- Output of a robot's elbow reducer: joins the reducer's flexible cup, the inner ring of the output bearing and the forearm.
- Datum: elbow axis, heights above the bed.
- Cup below: boss face z 259.8, bore 16, 4.3 mm thick; eight M5 screws on a 24 mm circle come up through it. It must run true to the bearing.
- Bearing: bore 35, z 261 to 276; its inner ring has eight M4 threads on a 45 mm circle and is 65.5 mm across.
- Forearm above: face z 282, centring hole Ø28 through 9 mm, eight M4 screws on the same 45 mm circle, and a Ø5 pin at radius 22.5 and 22.5° that sets its angle.
- Torque 73 N m peak, reversing; once, 18 kN sideways in an overrun.
- Grease below must not escape through the middle.
- Each robot has one: 1,200 a year.

Three neighbours have to share one axis, so I turn this in one piece from C45 bar and grind the two diameters that matter, 16 and 35, in one set-up. Each has only 0.01 mm of play. Any offset here would make the cup run out once a turn.

The body is solid, which keeps the grease in and leaves metal for the cup's threads. Eight M5, 10 mm deep, hold by friction: 8 × 9.5 kN × 0.15 × 12 mm = 137 N m against 73.

Above the bearing, a Ø58 flange, 6 mm thick, lies on the inner ring and stays inside its 65.5 mm. It has plain 4.5 mm holes. The forearm's screws pass through them into the ring, so one set of screws clamps all three pieces. A 4 mm spigot centres the forearm with 0.03 mm of play, and a tight hole takes the pin.

The model, in OpenSCAD:

```openscad
// Elbow hub.

$fn = 96;

eps = 0.01;

fit = 0.03;
ground_fit = 0.01;  // comes off the two diameters that are ground in one set-up and centre the cup on the bearing
tight = 0.03;  // comes off the bore of every pressed pin
edge = 0.5;  // lead-in on turned edges

// cup set, size 20
wave_length = 33.5;
wave_bore = 16;
wave_boss_circle = 24;
wave_boss_screw = 5;
wave_boss_pitch = 0.8;
wave_proud = 4.7;

roller_bore = 35;
roller_width = 15;
roller_inner_circle = 45;
roller_screw_clear = 4.5;  // M4

hub_dowel = 5;
hub_dowel_turn = 22.5;  // sets the forearm's angle on the hub
j2_spline_low = 231;
j2_bearing_z = 261;
frame_seat = 282;
j2_cup_z = j2_spline_low - wave_proud + wave_length;
j2_pilot = 28;
flange_z = j2_bearing_z + roller_width;

// [diameter, low z, high z]
j2_hub = [
    [wave_bore - ground_fit, j2_cup_z - 3, j2_cup_z],
    [roller_bore - ground_fit, j2_cup_z, flange_z],
    [58, flange_z, frame_seat],
    [j2_pilot - fit, frame_seat, frame_seat + 4]
];

cup_tap = 10;

function lead_in(d, other, height) = min(edge, height / 4, (d - other) / 4);

// Corners of one step, with a lead-in on every proud edge.
function step_corners(d, z0, z1, below, above) =
    let (low = lead_in(d, below, z1 - z0), high = lead_in(d, above, z1 - z0))
    concat(
        low > 0 ? [[d / 2 - low, z0], [d / 2, z0 + low]] : [[d / 2, z0]],
        high > 0 ? [[d / 2, z1 - high], [d / 2 - high, z1]] : [[d / 2, z1]]
    );

module turned(steps) {
    last = len(steps) - 1;
    outside = [
        for (k = [0:last])
            let (
                s = steps[k],
                below = k > 0 ? steps[k - 1][0] : 0,
                above = k < last ? steps[k + 1][0] : 0
            )
            for (p = step_corners(s[0], s[1], s[2], below, above)) p
    ];
    rotate_extrude()
        polygon(concat([[0, steps[0][1]]], outside, [[0, steps[last][2]]]));
}

// A blind tapped hole up from z = 0, with the tap drill's point.
module tapped(size, pitch, deep) {
    core = size - pitch;
    reach = deep + 3 * pitch;
    rotate_extrude()
        polygon([
            [0, -eps], [size / 2, -eps], [size / 2, deep],
            [core / 2, deep], [core / 2, reach], [0, reach + 0.3 * core]
        ]);
}

module flange_hole(d, angle) {
    rotate([0, 0, angle])
        translate([roller_inner_circle / 2, 0, flange_z - 1])
            cylinder(d = d, h = frame_seat - flange_z + 2);
}

difference() {
    turned(j2_hub);

    for (k = [0:7]) {
        rotate([0, 0, 22.5 + 45 * k])
            translate([wave_boss_circle / 2, 0, j2_cup_z])
                tapped(wave_boss_screw, wave_boss_pitch, cup_tap);
        flange_hole(roller_screw_clear, 45 * k);
    }

    flange_hole(hub_dowel - tight, hub_dowel_turn);
}
```
